- Needed: the fixed guide, on a wheelchair's base, for a sliding armrest post. 600 a year.
- Datum: the floor, and the post's vertical axis.
- Post: 25.5 x 55.5 mm outside, long side fore and aft. Its foot is at 240 mm when raised and at 60 mm when lowered.
- Guard tubes of 22 mm are welded to the front and rear faces at 236 mm and carry the whole armrest.
- A spring plunger with an 8 mm pin enters from the front at 260 mm. Its M16 body sits in a threaded boss that is welded onto the front face.
- An M6 stop screw enters from the rear at 295 mm, 3 mm to one side of the axis. Its thread is in a tapped stub that is welded onto the rear face.
- With the armrest down, the steel under its cap is at 346 mm.
- Load: 650 N downward, 210 mm ahead of the axis. The post must still slide by hand.

The post is a rectangular tube, so the guide is the next tube outside it: 30 x 60 x 2 in S235. Its bore of 26 x 56 leaves the post 0.5 mm of play. The weld bead inside an ordinary welded tube can stand higher than that and jam the post, so the tube must be ordered with its inner bead removed. Welding on the faces can also draw the walls in: try a post in each socket afterwards.

It runs from 90 to 320 mm. The top stays below the lowered armrest's steel and overlaps the raised post by 80 mm. The load makes 650 x 0.21 = 137 N m, which the post passes on as two opposed forces of about 1.7 kN, 80 mm apart. In the full section that moment gives under 30 MPa. The lower end is open, because the post comes out there when it is down.

All holes are drilled before welding: 8.5 in the front wall for the plunger's pin, and 6.6 in the rear wall for the stop screw, 3 off centre. The side walls have no holes, for nothing in the chair would use them.

The part in build123d (millimetres):

```python
"""Armrest socket. Drawn along x, which stands upright in the chair; +z looks to the rear. The origin is the tube's middle, 205 mm above the floor."""

from build123d import *

VENT = 4  # lets the air out of a tube that is welded shut
SCREW_CLEAR = 6.6
SOCKET_TUBE = (30, 60, 2)
SOCKET_SPAN = (90, 320)
PLUNGER_Z = 260
STOP_Y = 3
STOP_Z = 295
PLUNGER_HOLE = 8.5


def drilled(blank, holes, taper=0):
    """The blank with holes (start, way, d, depth)."""
    with BuildPart() as part:
        add(blank)
        for start, way, d, depth in holes:
            with BuildSketch(Plane(start, z_dir=way)):
                Circle(d / 2)
            extrude(amount=depth, taper=taper, mode=Mode.SUBTRACT)
    return part.part


def tube_section(section):
    width, height, wall = section
    with BuildSketch() as sketch:
        RectangleRounded(width, height, 2 * wall)
        RectangleRounded(width - 2 * wall, height - 2 * wall, wall, mode=Mode.SUBTRACT)
    return sketch.sketch


def tube(section, length, top=(), across=(), through=(), vent=True):
    """Rectangular tube along x about its middle. Holes: top (x, y, d) in the upper wall, across (x, d) along y, through (x, d) along z."""
    width, height, wall = section
    with BuildPart() as part:
        extrude(Plane.YZ * tube_section(section), length / 2, both=True)
    holes = [((x, y, height / 2), (0, 0, -1), d, wall) for x, y, d in top] + [((x, -width / 2, 0), (0, 1, 0), d, width) for x, d in across]
    holes += [((x, 0, height / 2), (0, 0, -1), d, height) for x, d in through]
    if vent and not holes:
        holes = [((length / 5, 0, -height / 2), (0, 0, 1), VENT, wall)]
    return drilled(part.part, holes)


def middle(span):
    return (span[0] + span[1]) / 2


def extent(span):
    return abs(span[1] - span[0])


low, half = middle(SOCKET_SPAN), SOCKET_TUBE[1] / 2
blank = tube(SOCKET_TUBE, extent(SOCKET_SPAN), [(STOP_Z - low, STOP_Y, SCREW_CLEAR)])

result = drilled(blank, [((PLUNGER_Z - low, 0, -half), (0, 0, 1), PLUNGER_HOLE, SOCKET_TUBE[2])])
```
